The cap closes the back of a drone's 10 g camera head and hangs it on its tilt axis, which turns 90° from level to straight down, outdoors. From the middle of that axis, with y toward the tail, the shell's open back is at y −8, 33.8 × 16 mm outside with 1 mm walls above and below, and has bosses for 1.7 mm screws at x 0, z ±3.4, ending at y −9.8; a servo horn offers its flat at x 15.1, with 1.4 mm screws on the axis and 4.7 mm ahead of it, and a fixed 3 mm shoulder screw on the axis spans x −12.4 to −16.8. Two camera leads, 1 mm thick and with plugs of up to 4 × 2 mm at their far ends, leave near x −5.5, fixed brackets pass 4.8 mm above the axis from y −1.1 back, at x ±12.5 to ±16.7, the servo can push with 0.04 N m, and 300 caps are needed a year.

Lid and hinge become one piece, so nothing has to be lined up between them. It is printed in PA12 powder. Only the bore for the shoulder screw is reamed, since that is the one running fit.

The lid is 1 mm thick and covers the shell's whole back. Lips on its inner side fit within the shell's walls with 0.15 mm of room and locate it. Two hollow bosses end 2.8 mm from its outer face, to meet the shell's own, and sink the screw heads.

Two ears, 1.5 mm thick, start at x ±15.1. One lies flat on the horn and takes both its screws, so the servo turns the head directly. The other turns on the shoulder screw. Each is 13 mm high at the lid and narrows toward the axis. Its rounded end stays within 3.8 mm of the axis. The brackets are closest with the head level, 0.5 mm above the sloping edge.

The leads leave through a slot of 5.5 × 3.2 mm, one after the other: beside the first, 4.5 × 3.2 mm stays free for the second one's plug. Soft potting compound then fills the slot, and a bead of elastic sealant in the lid's seam and round the bosses keeps the rain out.

CAD program (FreeCAD, mm):

```python
"""Camera cap. Closes the head, and carries it by two ears."""

import FreeCAD as App
import Part
from FreeCAD import Vector

WALL = 0.8  # printed walls
BLADE_SHOULDER = 3
SCREW_CLEAR = 2
HEAD_SPLIT = 8
HEAD_BACK = 7
HEAD_R = 8
HEAD_X = 16.9
HEAD_SIDE = 1
LENS_X = 9.5
MODULE_W = 11.6
CAP_SCREWS, CAP_SEAT, CAP_BOSS = (3.4, -3.4), 1.6, 2.8  # from the cap's back
LEAD_HOLE = ((-8.3, -2.8), (-1.6, 1.6))  # passes the plugs of the cameras' leads
EAR_X, EAR_T = 15.1, 1.5  # the cap's ears: one on the servo's horn, one reamed for a shoulder screw
HORN_R = 4.7
HORN_SCREW_D = 1.4


def block(x, y, z):
    """A box between three pairs of coordinates."""
    return Part.makeBox(*(abs(v[1] - v[0]) for v in (x, y, z)), Vector(min(x), min(y), min(z)))


def rod(start, way, d, length):
    """A cylinder that runs from a point along a direction."""
    return Part.makeCylinder(d / 2, length, Vector(*start), Vector(*way))


def ear(side):
    """An ear with its two top corners rounded."""
    corners = [(-HEAD_BACK, -6.5), (3.6, -2.6), (3.6, 2.6), (-HEAD_BACK, 6.5)]
    points = [Vector(side * EAR_X, y, z) for y, z in corners]
    plate = Part.Face(Part.makePolygon(points + points[:1])).extrude(Vector(side * EAR_T, 0, 0))
    top = [e for e in plate.Edges if e.BoundBox.YMin > 3.5 and e.BoundBox.XLength > EAR_T / 2]
    return plate.makeFillet(3, top)


lip = HEAD_R - HEAD_SIDE - 0.15
body = block((-HEAD_X, HEAD_X), (-HEAD_SPLIT, -HEAD_BACK), (-HEAD_R, HEAD_R))
adds, cuts = [], []
for side in (1, -1):
    adds.append(ear(side))
    for way in (1, -1):
        adds.append(block((side * 3, side * (LENS_X + MODULE_W / 2)), (-HEAD_SPLIT - 1.2, -HEAD_SPLIT), (way * (lip - WALL), way * lip)))  # lips that locate it
for z in CAP_SCREWS:
    adds.append(rod((0, -HEAD_BACK, z), (0, -1, 0), 5.1, CAP_BOSS))
    cuts.append(rod((0, -HEAD_BACK, z), (0, -1, 0), SCREW_CLEAR, CAP_BOSS))
    cuts.append(rod((0, -HEAD_BACK, z), (0, -1, 0), 3.5, CAP_SEAT))
cuts.append(block(LEAD_HOLE[0], (-HEAD_SPLIT, -HEAD_BACK), LEAD_HOLE[1]))
cuts.append(rod((-EAR_X, 0, 0), (-1, 0, 0), BLADE_SHOULDER, EAR_T))
for y in (0, -HORN_R):
    cuts.append(rod((EAR_X, y, 0), (1, 0, 0), HORN_SCREW_D + 0.3, EAR_T))

body = body.multiFuse(adds).removeSplitter()
for tool in cuts:
    body = body.cut(tool)

result = body.removeSplitter()
Part.show(result)
```
